- Dark cover over a depth camera above a robot's door. Guests shouldn't notice the camera.
- Datum: floor under the body's middle, y rearward, z up, mm.
- Body shell: a slit 81 × 12 centred at z 934. The surface there stands at y −169, almost flat, and leans back 2 degrees. The shell ends at z 946 above; below, its edge follows the door's notch and arch at a distance of 2.
- Camera: front face at y −163, sees 87 × 58 degrees, works in near infrared.
- The door's top edge has a notch for the window: ±55 wide at z 919, ±68 at z 933. From the notch's floor an arch 90 wide rises 4 in the middle. Keep 2 clear of the door.
- Fingers, wiping, no load. 2,000 a year.

The window must look black and still pass infrared, so I use a smoked polycarbonate grade made for that. It is moulded, because it has to follow the shell's slight curve at an even 0.1 mm glue gap. At 2 mm it is stiff enough to wipe and stands little proud.

The outline comes from the door's notch. It is 106 mm wide at z = 921 and 130 mm at 945, with 3 mm corners. The lower edge has the same arch as the door, 90 mm wide and 4 mm high, so the 2 mm gap stays even in the middle.

The slit runs from z = 928 to 940. That leaves a glue land of 5 mm above it and 3 mm below at the crown of the arch, which is the narrowest place. At the sides there are more than 12 mm.

There is no frame, hole or clip. The glue alone holds so light a part, and clips would need more holes in the shell.

The part in CadQuery (millimetres):

```python
"""Camera window."""

import math
import cadquery as cq

LENS = 2
BOND = 0.1  # glue line on curved faces
UPPER = ((700, 189, 177, 158, 4), (1020, 199, 166, 180, 6))
TAB = ((53, 921), (65, 945))
TAB_ARCH = (90, 4)


def outline(row, inset=0.0):
    """The closed curve of a row, moved inward by inset."""
    z, half, front, back, n = row
    deep, points = (front + back) / 2, []
    for k in range(48):
        c, s = math.cos(math.radians(45 + 7.5 * k)), math.sin(math.radians(45 + 7.5 * k))
        r = (abs(c) ** n + abs(s) ** n) ** (-1 / n)
        normal = cq.Vector(
            math.copysign(abs(c) ** (n - 1), c) / half,
            math.copysign(abs(s) ** (n - 1), s) / deep,
            0,
        ).normalized()
        points.append(cq.Vector(half * r * c, deep * r * s + (back - front) / 2, z) - normal * inset)
    edge = cq.Edge.makeSpline(points, periodic=True, parameters=list(range(49)))
    return cq.Wire.assembleEdges([edge])


def body(rows, inset=0.0):
    """The solid through the rows, straight from row to row."""
    return cq.Workplane(obj=cq.Solid.makeLoft([outline(row, inset) for row in rows], True))


def arch(z):
    """The segment by which the door rises into the camera's tab, on a chord at that height."""
    chord, rise = TAB_ARCH
    return (
        cq.Workplane("XZ", origin=(0, -110, 0))
        .moveTo(-chord / 2, z)
        .threePointArc((0, z + rise), (chord / 2, z))
        .close()
        .extrude(200)
    )


tab = (
    cq.Workplane("XZ", origin=(0, -110, 0))
    .polyline([*TAB, *[(-x, y) for x, y in TAB[::-1]]])
    .close()
    .extrude(200)
    .edges("|Y")
    .fillet(3)
    .cut(arch(TAB[0][1]))
)

result = body(UPPER, -LENS - BOND).intersect(tab).cut(body(UPPER, -BOND))
```
